- Carries two limit-switch holders along the upright slide of a glass-climbing robot. Five are needed a year.
- Stands between a lower and an upper block, 398 mm apart, fixed by other rods.
- Each block has a round seat, 8.1 mm wide and 7 mm deep. The lower one has a clearance hole for an M4 screw behind a 3.5 mm web; the upper one is blind.
- The holders have 8.1 mm bores and are set anywhere along it with an M4 set screw.
- A moving carriage passes over it through a 9.5 mm hole and must not touch it.
- Carries only the holders and switches, a few tens of grams. Splashed with water; weight counts.

Nothing slides on this rail, so it needs neither a hard surface nor grinding. An 8 mm aluminium bar, sawn to length, fits the seats and the holders as it comes. It stands 0.75 mm clear of the carriage's hole all round.

The other rods already fix the distance between the blocks, and a rail that bottomed in both seats would fight them. I make it 411 mm long, 1 mm less than the 412 between the seats' floors. Its lower end is tapped M4, 11 mm deep, and is drawn down by a screw. The upper end only plugs in, 6 mm deep, which is enough to keep it upright. One tapped end also saves an operation.

The part in FreeCAD (millimetres):

```python
"""Switch rail. Origin at its lower end."""

import FreeCAD as App
import Part
from FreeCAD import Vector

ROD_D = 8
ROD_SEAT = 7
ROD_TAP = 11
MAST_SPAN = 398
RAIL_FLOAT = 1  # the rail is screwed at the bottom and only plugs in at the top
PITCH = {2: 0.4, 3: 0.5, 4: 0.7, 5: 0.8, 6: 1, 8: 1.25}
Z = Vector(0, 0, 1)


def pilot_depth(size, depth):
    return depth + 2.5 * PITCH[size]


def tapped(size, depth, origin, direction):
    """A blind tapped hole and the pilot hole under it."""
    thread = Part.makeCylinder(size / 2, depth, origin, direction)
    pilot = Part.makeCylinder((size - PITCH[size]) / 2, pilot_depth(size, depth), origin, direction)
    return thread.fuse(pilot)


rail = Part.makeCylinder(ROD_D / 2, MAST_SPAN + 2 * ROD_SEAT - RAIL_FLOAT)
rail = rail.cut(tapped(4, ROD_TAP, Vector(0, 0, 0), Z)).removeSplitter()

result = rail
Part.show(result)
```
